A ball nut would spin with its screw unless something held it. This piece does so: it is fixed in the side of a bronze piston and slides along a straight groove in an aluminium tube, greased, at up to 20 mm/s. From the axis, the piston's surface is at 31.97 mm, the tube's bore at 32, and the groove, 8 wide, ends at 35. A flat seat for the piece can be milled at radius 28, with one M3 thread 5.5 deep. The ball screw turns the piston with 6.5 N m at the strut's rated force. 120 are wanted each year, and the fitter matches each to its groove.

At a radius of about 33.3 mm, 6.5 N m makes a side force of 195 N. The key is 13.94 mm long with round ends, so its straight flank is 6 mm. With 2.9 mm of height in the groove the pressure is about 11 MPa, and only at full force. Phosphor bronze takes that and slides well on greased aluminium.

The width is 7.94 mm, 0.06 mm under the groove, and the flanks are stoned to suit. From its seat the key stands 6.7 mm high, which keeps the top 0.3 mm off the groove's floor.

One M3 × 8 screw holds it. Its head sinks 3.3 mm deep in a 6 mm counterbore, below the sliding top, and 4.6 mm of thread is left for the piston.

The round ends follow an end mill, so the seat's pocket can have the same shape. It is milled on the end of a bar, turned over and faced to height.

CAD program (CadQuery, mm):

```python
"""Guide key. z = 0 is its underside, on the seat 28 mm from the axis; z points outward and x along the groove."""

import cadquery as cq

M3_CLEAR = 3.4  # ISO 273 clearance hole
RUN = 0.06  # off a sliding shaft
KEYWAY_W = 8
KEY_L = 14
KEY_H = 6.7
KEY_BORE = 6
KEY_GRIP = 3.4

result = (
    cq.Workplane("XY")
    .slot2D(KEY_L - RUN, KEYWAY_W - RUN)  # stoned to suit its keyway
    .extrude(KEY_H)
    .faces(">Z")
    .workplane(origin=(0, 0, KEY_H))
    .cboreHole(M3_CLEAR, KEY_BORE, KEY_H - KEY_GRIP)
)
```
